Under a small quadcopter hangs a video transmitter that gets hot in use. This plate carries it and closes the belly.

Measured from the plate's centre, along the aircraft's long and cross axes:
- four M2 screws come up from below at 25.5 mm, one on each half axis, and clamp the plate against plastic posts;
- the transmitter weighs 28 g and stands on the plate, with M1.6 threads 3.5 mm deep at 18.0 mm on the same half axes;
- a soft pad, 26 mm square with its corners on these axes and rounded to a 6 mm radius, and with a 19 mm hole in its middle, is stuck underneath, inside the inner screws, so nothing may stand proud there;
- air must reach the transmitter's underside;
- a tumble loads everything with 50 g.

The plate should be as light as it can be. 1,500 are needed a year.

All eight screws lie on two crossing axes, so the plate becomes a square with its corners on those axes and a short arm at each, milled from 1.5 mm 7075-T6 sheet and anodised.

At 50 g the transmitter pulls with 14 N, or 3.4 N per arm. The lever from its screw to the outer one is 7.5 mm, which makes 26 N·mm. Beside the 2.2 mm outer hole about 4.3 mm of width remains, with a section modulus of 1.6 mm³, so the stress is 16 MPa. Strength is no issue, and material can go.

Four triangular windows open the middle to the air. They leave spokes 2 mm wide and a band of about 4 mm between the arms. The transmitter's holes are countersunk from below to 3.4 mm, so 3 mm heads sink in and the underside stays flat. The sink is 0.8 mm deep and leaves 0.7 mm of plate under each head.

The part in build123d (millimetres):

```python
"""Bottom plate."""

import math
from build123d import *

M2_CLEAR = 2.2
COLUMN_R, TAIL_Y = 25.5, 47.7
COLUMNS = [(COLUMN_R, 0), (-COLUMN_R, 0), (0, -COLUMN_R), (0, COLUMN_R), (0, TAIL_Y)]
STACK_R = 25.5 / math.sqrt(2)  # the standard 25.5 mm square, turned 45 degrees
STACK = [(STACK_R, 0), (-STACK_R, 0), (0, -STACK_R), (0, STACK_R)]
BOTTOM_T = 1.5
BOTTOM_ARM = [(19, -4.4, 8), (28.5, -2.7, 2.6), (28.5, 2.7, 2.6), (19, 4.4, 8)]
BOTTOM_WINDOW = [(1, 1, 1), (16.5, 1, 1), (1, 16.5, 1)]
CASE_CLEAR = 1.8
CASE_SINK_D = 3.4


def rounded(corners):
    """A flat face through corners (x, y, radius)."""
    points, arcs = [Vector(x, y) for x, y, _ in corners], []
    for k, (here, (_, _, r)) in enumerate(zip(points, corners)):
        back, on = (points[k - 1] - here).normalized(), (points[(k + 1) % len(points)] - here).normalized()
        half = math.radians(back.get_angle(on)) / 2
        arcs.append((here + back * r / math.tan(half), here + (back + on).normalized() * (r / math.sin(half) - r), here + on * r / math.tan(half)) if r else (here,))
    edges = [Edge.make_three_point_arc(*arc) for arc in arcs if len(arc) == 3] + [Edge.make_line(arcs[k - 1][-1], arc[0]) for k, arc in enumerate(arcs)]
    face = Face(Wire(edges))
    return face if face.normal_at().Z > 0 else -face


def four_times(corners):
    return [(*tuple(Vector(x, y).rotate(Axis.Z, 90 * k))[:2], r) for k in range(4) for x, y, r in corners]


with BuildPart() as plate:
    with BuildSketch():
        add(rounded(four_times(BOTTOM_ARM)))
        with PolarLocations(0, 4):
            add(rounded(BOTTOM_WINDOW), mode=Mode.SUBTRACT)
    extrude(amount=BOTTOM_T)
    with Locations(*COLUMNS[:4]):
        Hole(M2_CLEAR / 2)
    with Locations(Plane.XY.rotated((180, 0, 0))):
        with Locations(*STACK):
            CounterSinkHole(CASE_CLEAR / 2, CASE_SINK_D / 2, counter_sink_angle=90)

result = plate.part
```
